A 20 mm bundle of cables hangs in a loop between a cart's frame and a lift that travels 300 mm. Each end of the loop needs a holder: two per machine, ten a year.

Both holders mount with one M8 screw and a 16 mm washer. One sits on a 45 mm wide aluminium profile, the other on a plate edge only 15 mm high. With the screw as datum, the bundle's axis runs parallel to the mounting face, 21.5 mm to the side and 14.5 mm out. On the plate it runs across the 15 mm height.

The cables already have plugs when they are laid, some of them wider than the bundle, and single cables are up to 5 mm thick. The holder must grip the bundle against about 20 N and allow a cable to be replaced. Indoor use.

The plugs will not pass through a closed ring, so the holder has to open. It is a ring with a 6 mm mouth facing away from the mount: cables of 5 mm go in one by one, behind their plugs.

A cable tie then closes it. The tie lies in a groove 4.2 mm wide round the ring, which keeps it from slipping off and leaves 2.3 mm of wall beneath. Cutting the tie frees a single cable.

The ring is 20 mm inside, 26 mm outside and 14 mm long. The foot is 15 mm wide, so it fits the plate's edge, and 6 mm thick under the M8 screw. The block that carries the ring starts 8.5 mm from the screw's centre, just clear of the washer.

It is printed in PA12 powder, since ten a year do not justify a mould. One spot would be too thin for that: where the tie's groove runs through the block under the ring, it would leave only 0.2 mm at the mounting face. So the groove is cut open to that face from 17 to 21.5 mm beside the screw's centre. The skin that remains at the face is at least 0.9 mm thick, and the tie lies 1 mm clear of the face. Where the groove comes out through the block's side, 8.5 mm above the face, the skin tapers to a sharp edge; it may print ragged, but it carries no load.

The model, in CadQuery:

```python
"""Bundle clamp. A clip under one M8 screw; the cable runs along y beside it."""

import cadquery as cq

CLEAR = {2: 2.4, 3: 3.4, 4: 4.5, 5: 5.5, 6: 6.6, 8: 9, 10: 11}
PANEL = 6
BUNDLE_D = 20
EYE_TIE = (BUNDLE_D + 4.6, 3.6, 1.2)  # the tie that closes each holder of the bundle: inside, wide, thick
CLAMP_REACH, CLAMP_RISE = 21.5, 4.5  # from a clamp's screw to its cable, and under the cable
CLAMP_MOUTH = 6  # cables are pushed into the ring one by one


def block(x0, x1, y0, y1, z0, z1):
    """A box between its faces."""
    return cq.Workplane("XY").box(x1 - x0, y1 - y0, z1 - z0, centered=False).translate((x0, y0, z0))


d = BUNDLE_D
eye_z = d / 2 + CLAMP_RISE
eye = cq.Workplane("XZ", origin=(CLAMP_REACH, 0, eye_z))

inside, wide, thick = EYE_TIE
groove = wide / 2 + 0.3  # half its width
tie_groove = eye.circle(inside / 2 + thick + 0.8).circle(inside / 2).extrude(groove, both=True)

clamp = (
    block(-9, CLAMP_REACH, -7.5, 7.5, 0, PANEL)
    .union(block(CLAMP_REACH - d / 2 - 3, CLAMP_REACH, -7.5, 7.5, 0, eye_z))
    # A ring with its mouth upward. The bundle's has a groove for the tie that closes it.
    .union(eye.circle(d / 2 + 3).extrude(7, both=True))
    .cut(eye.circle(d / 2).extrude(20, both=True))
    .cut(block(CLAMP_REACH - CLAMP_MOUTH / 2, CLAMP_REACH + CLAMP_MOUTH / 2, -7, 7, eye_z, eye_z + d))
    .cut(tie_groove)
    # opens the groove to the mounting face, where its skin would be too thin to print
    .cut(block(CLAMP_REACH - 4.5, CLAMP_REACH, -groove, groove, 0, 2))
    .cut(cq.Workplane("XY").circle(CLEAR[8] / 2).extrude(PANEL))
)

result = clamp
```
